Glass wool, 50 mm thick, covers the hot chamber of a laboratory oven. A sheet liner keeps it in place, and room air flows between liner and outer skin. This part is the liner's roof, fitted after the wool and the side walls.
- Datum: the middle of the wool's top; x right, y back, z up.
- The wool is flat, 378 wide and 353.5 deep, and should not be cut or crushed.
- Liner sides stand at x ±189 and end at z 14. Each has holes for 3.2 blind rivets at y ±120, z 8, set from outside.
- The front frame and the liner's back stand at y ±176.75.
- The outer skin's underside is at z 24. It must stay below 60 °C, and air must still pass from the sides over the roof.
- Nothing rests on the roof. The whole oven may weigh 45 kg.
- 400 are needed a year.

With no load to carry, the roof only has to hold wool down and air apart from it. Sheet of 0.5 mm is enough, since the wool supports it all over. In 5052 aluminium it weighs about 0.19 kg; the same in steel would be nearly three times that. Left bright, it also radiates little heat to the skin above. It is laser cut and folded twice.

Both side edges turn up, not down. Downward flanges would have to cut into the wool, while these let the roof drop in between the finished sides. They are 14 high, level with the sides' top edges, and put the rivet holes 8 above the wool, where the tails have free space. About 10 mm remains under the skin for air to cross.

Front and rear edges are left plain. The sheet is 352.5 long, which leaves 0.5 at each end so that it goes in without trimming.

CAD program (CadQuery, mm):

```python
"""Liner top."""

import cadquery as cq

SKIN_T = 1
LINER_T = 0.5
AXIS_Z = 373
BORE_DEPTH = 304
WALL = 2.5
MOUTH_Y = 48
FLANGE_T = 5
BACK_Y = MOUTH_Y + BORE_DEPTH
BACK_OUT = BACK_Y + WALL
HOOP_W = 277
LIP_ROOM = 6  # from the back of the flange round the chamber's mouth to the front frame: play of the chamber's bolts and weld shrinkage take 2 at most
FRAME_Y = MOUTH_Y + FLANGE_T + LIP_ROOM
JACKET = HOOP_W + 1
WOOL_T = 50
RIB_WOOL_T = 10
WOOL_Y, WOOL_END = FRAME_Y + SKIN_T, BACK_OUT + RIB_WOOL_T
LINER_X = JACKET / 2 + WOOL_T
LINER_Z = AXIS_Z + LINER_X
LINER_END = WOOL_END + WOOL_T - SKIN_T
LINER_L = LINER_END - WOOL_Y
RIVET_HOLE = 3.4
LINER_TOP_YS = (-120, 120)
LINER_TOP_Z = LINER_Z + 8

rise = LINER_TOP_Z - LINER_Z
height = rise + 6
length = LINER_L - 1

inside = (
    cq.Workplane("XY", origin=(0, 0, LINER_T))
    .box(2 * (LINER_X - LINER_T), length + 2, height, centered=(True, True, False))
    .edges("|Y and <Z")
    .fillet(LINER_T)
)
rivet_holes = (
    cq.Workplane("YZ")
    .pushPoints([(y, rise) for y in LINER_TOP_YS])
    .circle(RIVET_HOLE / 2)
    .extrude(LINER_X + 1, both=True)
)

result = (
    cq.Workplane("XY")
    .box(2 * LINER_X, length, height, centered=(True, True, False))
    .edges("|Y and <Z")
    .fillet(2 * LINER_T)
    .cut(inside)
    .cut(rivet_holes)
)
```
